- Holds heavy single-core cables below a 1250 A switch, so that their weight and fault forces stay off its bars.
- Datums: the cabinet's centre, and the rail's top and middle line.
- It spans two side rails whose inner faces are 718 mm apart. Their M8 holes are 377 mm from the centre and 7.5 mm off the middle line.
- Cores are 30 mm thick and stand 20 mm either side of the poles, at -60, 60, 180 and 300 mm. The closest rows leave 44 mm for the rail.
- Shields lie on top: M6 at -80 and 320 mm. Screens stand against the sides: M6 at 0 and 240 mm, 18 mm down.
- Each core carries 312 A alternating current.
- Fault: 8.9 kN/m between poles, over up to 0.333 m of cable, is 3.0 kN a pole, along the rail.
- 800 a year.

Steel beside a single core is magnetised by its alternating current and heats up, so this rail is 5052 aluminium, 2.5 mm thick, lasered and bent.

It is a channel with its legs down, 40 mm wide and 30 mm deep. In the narrowest place that leaves 2 mm to the cables on each side. The legs stop 2 mm short of the side rails, and only the flat web runs on over them, to 778 mm overall.

The bolt holes sit 7.5 mm off the middle line. The rail can so stand midway between two rows of cables and still use the side rails' fixed holes.

Each pole has three slots of 21 × 9 mm in both legs, 30 mm apart. The middle one opens on the gap between the two cores and the outer ones reach past their far sides, so a cleat or lashing can go round each core.

Holes of 8.7 mm take clinch nuts for shields and screens, whose screws are then worked from one side.

The model, in build123d:

```python
"""Cable rail. A channel whose web runs on over the side rails. The cables are cleated or lashed to its legs, which takes their weight and their fault forces off the bars."""

from build123d import *

SIDE_RAIL = 30
SIDE_X = 359
SIDE_GAUGE = 18
RAIL_BOLT_X, RAIL_END = SIDE_X + SIDE_GAUGE, SIDE_X + SIDE_RAIL  # of the rails that lie across them
SWITCH_X = 120
POLE_PITCH = 120
POLES = [(k - 1.5) * POLE_PITCH for k in range(4)]
ROD_XS = [-POLE_PITCH, 0, POLE_PITCH]
ANGLE_T = 2.5
CABLE_RAIL = (40, 30)
CABLE_RAIL_BOLT = 7.5
CLEAT_SLOT, CLEAT_DROP, CLEAT_XS = 12, 18, [SWITCH_X + pole + 30 * k for pole in POLES for k in (-1, 0, 1)]
SHIELD_SCREW_XS = (-200, 200)
CLEAR = {3: 3.4, 4: 4.5, 5: 5.5, 6: 6.6, 8: 9, 10: 11, 12: 13.5}
CLINCH_HOLE = {4: 5.4, 6: 8.7}
CUT = Mode.SUBTRACT


def strip(path, t, r):
    """Section of bent sheet: t thick about the middle line path, with the inside radius r."""
    points = [Vector(p) for p in path]
    ways = [(b - a).normalized() for a, b in zip(points, points[1:])]
    corners = []
    for side in (1, -1):
        row = []
        for p, a, b in zip(points, ways[:1] + ways, ways + ways[-1:]):
            out = Vector(-a.Y - b.Y, a.X + b.X) / (1 + a.dot(b))
            turn = a.cross(b).Z * side
            row.append((p + out * side * t / 2, 0 if abs(turn) < 1e-6 else r if turn > 0 else r + t))
        corners += row[::-side]
    with BuildSketch() as section:
        Polygon(*[(p.X, p.Y) for p, _ in corners], align=None)
        for p, radius in corners:
            if radius:
                fillet(section.vertices().sort_by_distance(p)[0], radius)
    return section.sketch


def patch(xs, ys, r=0):
    """A rectangle between two x and two y, with the corner radius r."""
    with BuildSketch() as sketch:
        with Locations((sum(xs) / 2, sum(ys) / 2)):
            Rectangle(abs(xs[1] - xs[0]), abs(ys[1] - ys[0]))
        if r:
            fillet(sketch.vertices(), r)
    return sketch.sketch


def pads(places, w, h, r=0):
    with BuildSketch() as sketch:
        with Locations(*places):
            RectangleRounded(w, h, r) if r else Rectangle(w, h)
    return sketch.sketch


def pad(w, h, r=0):
    return pads([(0, 0)], w, h, r)


def discs(places, d):
    with BuildSketch() as sketch:
        with Locations(*places):
            Circle(d / 2)
    return sketch.sketch


def slots(places, between, d, turn=0):
    with BuildSketch() as sketch:
        with Locations(*places):
            SlotCenterToCenter(between, d, rotation=turn)
    return sketch.sketch


def pierce(sketch):
    """Cuts the sketch right through the piece that is being built."""
    extrude(sketch, 1000, both=True, mode=CUT)


(wide, deep), t = CABLE_RAIL, ANGLE_T
edge, end = (wide - t) / 2, SIDE_X - 2
with BuildPart() as piece:
    extrude(Plane.YZ * strip([(-edge, -deep), (-edge, -t / 2), (edge, -t / 2), (edge, -deep)], t, t), end, both=True)
    extrude(pad(2 * RAIL_END, wide - 5 * t), -t)
    for s in (-1, 1):
        extrude(patch((s * (end + 2 * t), s * RAIL_END), (-wide / 2, wide / 2), 3), -t)
        pierce(discs([(s * RAIL_BOLT_X, CABLE_RAIL_BOLT)], CLEAR[8]))
    pierce(discs([(SWITCH_X + x, 0) for x in SHIELD_SCREW_XS], CLINCH_HOLE[6]))
    pierce(Plane.XZ * discs([(SWITCH_X + x, -CLEAT_DROP) for x in ROD_XS[::2]], CLINCH_HOLE[6]))
    pierce(Plane.XZ * slots([(x, -CLEAT_DROP) for x in CLEAT_XS], CLEAT_SLOT, CLEAR[8]))

result = piece.part
```
